- Steel ring between the hub and the polyurethane tread of a 200 mm AGV wheel. Worn treads are changed with it, without opening the hub.
- Datum: the wheel's inner face; the wheel is 63 mm wide.
- Hub: a flange 146 mm across from 0 to 13 mm, with eight M6 threads on a 136 mm circle, then a seat of 121.97 mm up to 56 mm.
- Tread: bore 154 mm over the full 63 mm. It is formed on this part and must never slip round or sideways.
- Only the outer side is open to a spanner.
- Load 5.9 kN, at worst 11.8 kN; 100 Nm peak drive torque; sideways scrub when the vehicle turns on the spot.
- Wet and dusty floors. 600 a year.

A round part with one stepped bore comes cheapest off a lathe, so the rim is turned from S355 tube. Seat, recess and outside are cut in one chucking, which keeps the tread true to the hub.

The 122 mm bore centres it on the hub's seat. A recess of 147 mm, 13 mm deep, goes over the hub's flange, so the rim spans the wheel's whole width and leaves a 3.5 mm wall there.

Three grooves, 5 mm wide and 1.5 mm deep at 10 mm pitch, key the tread against sideways scrub. The surface is phosphated as a base for its bond.

Eight M6 screws enter from the outer side. Their heads sink 15 mm, which stops 4 mm short of the nearest groove, and leave 35 mm of rim under each head. With these undone, the rim slides off and the hub stays sealed.

CAD program (build123d, mm):

```python
"""Rim. Z runs along the axle, outward; the wheel's inner face, the brief's datum, is at z = 47 and its outer face at z = 110."""

from math import cos, radians, sin
from build123d import *

def polar(radius, angle):
    return radius * cos(radians(angle)), radius * sin(radians(angle))


def circle_of(diameter, count, start=0):
    return [polar(diameter / 2, start + 360 * k / count) for k in range(count)]


EDGE = 0.5  # lead-in chamfer
CLEARANCE = {3: 3.4, 4: 4.5, 5: 5.5, 6: 6.6, 8: 9}
COUNTERBORE = {3: 6.5, 5: 9.5, 6: 11, 8: 14}
TREAD_W = 63
TRACK = 293
CASE_X = 68
WHEEL_IN, WHEEL_OUT = (TRACK - TREAD_W) / 2 - CASE_X, (TRACK + TREAD_W) / 2 - CASE_X
HUB_D = 122
HUB_FLANGE = 146
HUB_SHOULDER = 60
RIM_D = 154
RIM_SCREWS, RIM_SINK = circle_of(136, 8), 15
RIM_GROOVE_W, RIM_GROOVE_DEPTH, RIM_GROOVE_PITCH = 5, 1.5, 10  # they key the tread
RIM_GROOVES = [(RIM_D - 2 * RIM_GROOVE_DEPTH, z - RIM_GROOVE_W / 2, z + RIM_GROOVE_W / 2)
               for z in ((WHEEL_IN + WHEEL_OUT) / 2 + k * RIM_GROOVE_PITCH for k in (-1, 0, 1))]
RIM = [(RIM_D, WHEEL_IN, WHEEL_OUT, 0)], [(HUB_FLANGE + 1, WHEEL_IN, HUB_SHOULDER), (HUB_D, HUB_SHOULDER, WHEEL_OUT)]


def contour(steps, side):
    """Radius and height along stepped diameters (d, from, to, chamfer): side 1 outside, -1 in a bore."""
    points = []
    for k, (d, z0, z1, *given) in enumerate(steps):
        r, edge = d / 2, given[0] if given else EDGE
        first = edge and (k == 0 or side * (d - steps[k - 1][0]) > 0)
        last = edge and (k == len(steps) - 1 or side * (d - steps[k + 1][0]) > 0)
        points += [(r - side * edge, z0), (r, z0 + edge)] if first else [(r, z0)]
        points += [(r, z1 - edge), (r - side * edge, z1)] if last else [(r, z1)]
    return points


def half_section(outside, inside=()):
    """The section of a turned piece, to be revolved about Z."""
    outer, inner = contour(outside, 1), contour(inside, -1)
    start, end = outer[0][1], outer[-1][1]
    if not inside:
        inner = [(0, start), (0, end)]
    elif inside[-1][2] < end:  # a blind recess
        d, _, floor = inside[-1]
        inner = inner[:-2] + [(d / 2, floor), (0, floor), (0, end)]
    with BuildSketch(Plane.XZ) as section:
        with BuildLine():
            Polyline(*outer, *inner[::-1], close=True)
        make_face()
    return section.sketch


def level(z):
    return Plane.XY.offset(z)


def bore(d, z0, z1, spots=((0, 0),), mode=Mode.SUBTRACT):
    """Plain cylinders from z0 to z1, cut from the part in hand or added to it."""
    with Locations(*[(x, y, (z0 + z1) / 2) for x, y in spots]):
        Cylinder(d / 2, abs(z1 - z0), mode=mode)


def counterbored(size, top, bottom, sink, spots):
    """Holes for cap screws, with the heads sunk into the face at top."""
    bore(CLEARANCE[size], top, bottom, spots)
    bore(COUNTERBORE[size], top, top + (sink if bottom > top else -sink), spots)


def annulus(outer, inner, z, spots=((0, 0),)):
    with BuildSketch(level(z)) as rings, Locations(*spots):
        Circle(outer / 2)
        Circle(inner / 2, mode=Mode.SUBTRACT)
    return rings.sketch


with BuildPart() as rim:
    revolve(half_section(*RIM), Axis.Z)
    for d, z0, z1 in RIM_GROOVES:
        extrude(annulus(RIM_D, d, z0), z1 - z0, mode=Mode.SUBTRACT)
    counterbored(6, WHEEL_OUT, HUB_SHOULDER, RIM_SINK, RIM_SCREWS)

result = rim.part
```
